- Surrounds an actuator rod where it leaves the body. It keeps the wiper in place and uses clean air to keep dust away.
- Datum: rod axis at the nose shoulder; z forward.
- It sits on a spigot 28.95 mm in diameter and 4 mm long. The shoulder behind the spigot is 30 mm across.
- A 26 mm rubber wiper lies flush in the spigot's end and must not creep out.
- The 21.94 mm rod slides through.
- Air at 0.5 bar arrives through an M5 elbow with a 3 mm stud and an 8 mm hexagon. The elbow's barrel is 10.5 mm across, centred on the port's height.
- Screw heads end at z = -1.5; the tool plate comes down to z = 12.5, and to z = 9.8 if it runs hard into the actuator's rear buffer. The plate's edge on the port's side is 15 mm from the rod axis.
- It must come off for wiper changes.
- 1,200 needed each year.

This is a small ring with stepped bores and small threads, so I turn it from free-cutting brass and nickel plate it. It is 36 mm across and 9.5 mm high, ending 3 mm short of the tool plate, or 0.3 mm with the buffer fully squeezed.

A 29 mm seat, 4.1 mm deep, fits the spigot and lets the collar rest on the shoulder. The seat's lead-in is only 0.2 mm, which opens its mouth to 29.4 mm and leaves a ring 0.3 mm wide to rest on. The 0.4 mm of the outside edges would leave 0.1 mm here, and breaking the shoulder's edge would take that away. The bore then steps to a 24.6 mm gallery. That step covers 0.7 mm of the wiper's rim and shuts it in. A front lip with a 22.6 mm bore leaves 0.33 mm round the rod, where the air blows out.

The M5 port is at z = 5.5, so the elbow's barrel fits between the screw heads and the tool plate. With the buffer squeezed the plate drops below the barrel's top at z = 10.75, but its edge passes 2 mm inside the elbow. A small flat gives its hexagon a sealing face, and the stud stops just short of the spigot. One M2.5 set screw opposite holds the collar, so a wiper change needs only one key here, once the tool plate is off the rod.

The model, in OpenSCAD:

```openscad
// Nose collar. Air from the port fills the gallery and blows out along the rod, which keeps dust off the wiper.

$fn = 96;

LEAD_IN = 0.4;
FLOOR_PLAY = 0.1;  // under a spigot, so that the joint faces meet
SMALL_SET_THREAD = 2.5;
NECK_SPIGOT = 29;
SEAT_LEAD = 0.2;  // small, as the collar rests on what it leaves of the 30 mm shoulder
NECK_TOP = 103.5;
NECK_BORE = 22.6;
COLLAR_D = 36;
COLLAR_Z = 99.5;
COLLAR_H = 9.5;
COLLAR_LIP = 1.3;
COLLAR_BORE = NECK_BORE;
GALLERY_D = 24.6;  // the step from the collar's seat to its air gallery shuts the wiper in
COLLAR_SET_H = 2;  // a set screw opposite the port
PORT_Z = 105;
PORT_THREAD = 5;
PORT_FACE = 17.6;

COLLAR_SEAT = NECK_TOP - COLLAR_Z + FLOOR_PLAY;
PORT_H = PORT_Z - COLLAR_Z;
eps = 0.01;

// A turned piece from [diameter, z] points.
module turned(points) {
    rotate_extrude()
        polygon([for (p = points) [p[0] / 2, p[1]]]);
}

module collar_blank() {
    turned([
        [0, 0],
        [COLLAR_D - 2 * LEAD_IN, 0],
        [COLLAR_D, LEAD_IN],
        [COLLAR_D, COLLAR_H - LEAD_IN],
        [COLLAR_D - 2 * LEAD_IN, COLLAR_H],
        [0, COLLAR_H]
    ]);
}

module collar_inside() {
    turned([
        [0, -eps],
        [NECK_SPIGOT + 2 * SEAT_LEAD, -eps],
        [NECK_SPIGOT + 2 * SEAT_LEAD, 0],
        [NECK_SPIGOT, SEAT_LEAD],
        [NECK_SPIGOT, COLLAR_SEAT],
        [GALLERY_D, COLLAR_SEAT],
        [GALLERY_D, COLLAR_H - COLLAR_LIP],
        [COLLAR_BORE, COLLAR_H - COLLAR_LIP],
        [COLLAR_BORE, COLLAR_H + eps],
        [0, COLLAR_H + eps]
    ]);
}

module collar() {
    difference() {
        collar_blank();
        collar_inside();

        // flat face for the port
        translate([-COLLAR_D / 2 - eps, -PORT_FACE - COLLAR_D, -eps])
            cube([COLLAR_D + 2 * eps, COLLAR_D, COLLAR_H + 2 * eps]);

        // air port, into the gallery
        translate([0, -PORT_FACE - eps, PORT_H])
            rotate([-90, 0, 0])
                cylinder(d = PORT_THREAD, h = PORT_FACE - GALLERY_D / 2 + 0.5 + eps);

        // set screw, into the seat
        translate([0, COLLAR_D / 2 + eps, COLLAR_SET_H])
            rotate([90, 0, 0])
                cylinder(d = SMALL_SET_THREAD, h = (COLLAR_D - NECK_SPIGOT) / 2 + 0.5 + eps);
    }
}

collar();
```
